This part houses the frameless motor that swings a leg brace sideways at the hip. It closes the back of the drive. Depths are measured rearward from its mounting face.

- Mounting flange: a 50.04 mm pilot stands 2 mm into this part; four M3 threads on a 63.5 mm circle.
- Stator: 50 mm outside, bonded in, its stack from 6.5 to 20.5 mm, its coils to 24.5 mm. It must be true to the pilot.
- Rear rotor bearing: 16 mm outside, from 25 to 30 mm, with a 0.7 mm allowance behind it for shims and float. It pushes rearward with up to 200 N.
- Motor torque: 1.4 N m peak. The motor's leads leave at the rear.
- The cover around it is a barrel of 49.5 mm inside radius, whose axis crosses the motor's at right angles, 14 mm ahead of the mounting face.
- 80 a year.

Stator, pilot and bearing must share one axis, so the piece is turned, and a single 50.06 mm bore takes both the pilot and the stator. The bore ends in a shoulder at 20.5 mm, which sets the stator's depth. Behind it 48 mm clears the coils down to the floor at 25 mm.

The bearing's seat runs 5.7 mm deeper, into a 22 mm boss. A 1.3 mm lip behind takes the thrust through the shims: 200 N over π × 16 × 1.3 mm is 3 N/mm².

The outside is 55 mm, a wall of about 2.5 mm. Its rear edge would pass the barrel by only 0.1 mm, so a 2 mm chamfer opens that to over 1 mm. A 70 mm flange, 3 mm thick, takes the four screws, and a 7 mm hole lets the leads out. 6061 turns well and carries off the stator's heat.

The model, in CadQuery:

```python
"""Motor can. z runs forward along the motor's axis; the mounting face lies at z = -55, so a depth d in the brief is z = -55 - d."""

import cadquery as cq

CLEAR = {3: 3.4, 4: 4.5, 5: 5.5, 6: 6.6, 8: 9}  # ISO 273 medium
LEAD = 0.4
BOND = 0.06
SMALL_BEARING = (8, 16, 5)  # 688: bore, outside, width
SMALL_SEAT = SMALL_BEARING[1]
BEARING_SHIM, END_FLOAT = (12, 15.8, 0.65), 0.05  # takes the rotor's rearward thrust; the pack is picked to leave its shaft that float
SHIMMED_SEAT = SMALL_BEARING[2] + END_FLOAT + BEARING_SHIM[2]
SMALL_MOTOR_OUTSIDE = 50

FLANGE_BACK = -55
CAN_D = 55
CAN_FLANGE = 70
CAN_FLANGE_T = 3
CAN_FLOOR = -80
CAN_BACK = -82
CAN_BOSS = 22
CAN_EDGE = 2
CAN_SCREWS = (63.5, 4, 45)  # circle diameter, count, start angle
HIP_STACK_Z, CAN_LEAD_HOLE = -75.5, (7, -19)

stator, coils = SMALL_MOTOR_OUTSIDE + BOND, SMALL_MOTOR_OUTSIDE - 2
lip, flange = CAN_FLOOR - SHIMMED_SEAT, FLANGE_BACK - CAN_FLANGE_T
boss_back = lip - 1.3

# Half section of the can, as (radius, z)
profile = [
    (BEARING_SHIM[0] / 2, boss_back),
    (CAN_BOSS / 2 - LEAD, boss_back),
    (CAN_BOSS / 2, boss_back + LEAD),
    (CAN_BOSS / 2, CAN_BACK),
    (CAN_D / 2 - CAN_EDGE, CAN_BACK),
    (CAN_D / 2, CAN_BACK + CAN_EDGE),
    (CAN_D / 2, flange),
    (CAN_FLANGE / 2, flange),
    (CAN_FLANGE / 2, FLANGE_BACK),
    (stator / 2 + LEAD, FLANGE_BACK),
    (stator / 2, FLANGE_BACK - LEAD),
    (stator / 2, HIP_STACK_Z),
    (coils / 2, HIP_STACK_Z),
    (coils / 2, CAN_FLOOR),
    (SMALL_SEAT / 2 + LEAD, CAN_FLOOR),
    (SMALL_SEAT / 2, CAN_FLOOR - LEAD),
    (SMALL_SEAT / 2, lip),
    (BEARING_SHIM[0] / 2, lip),
]
can = cq.Workplane("XZ").polyline(profile).close().revolve(360, (0, 0, 0), (0, 1, 0))

screw_circle, screw_count, screw_start = CAN_SCREWS
screw_holes = (
    cq.Workplane("XY", origin=(0, 0, flange))
    .polarArray(screw_circle / 2, screw_start, 360, screw_count)
    .circle(CLEAR[3] / 2)
    .extrude(CAN_FLANGE_T)
)
lead_hole = (
    cq.Workplane("XY", origin=(CAN_LEAD_HOLE[1], 0, CAN_BACK))
    .circle(CAN_LEAD_HOLE[0] / 2)
    .extrude(CAN_FLOOR - CAN_BACK)
)

result = can.cut(screw_holes).cut(lead_hole)
```
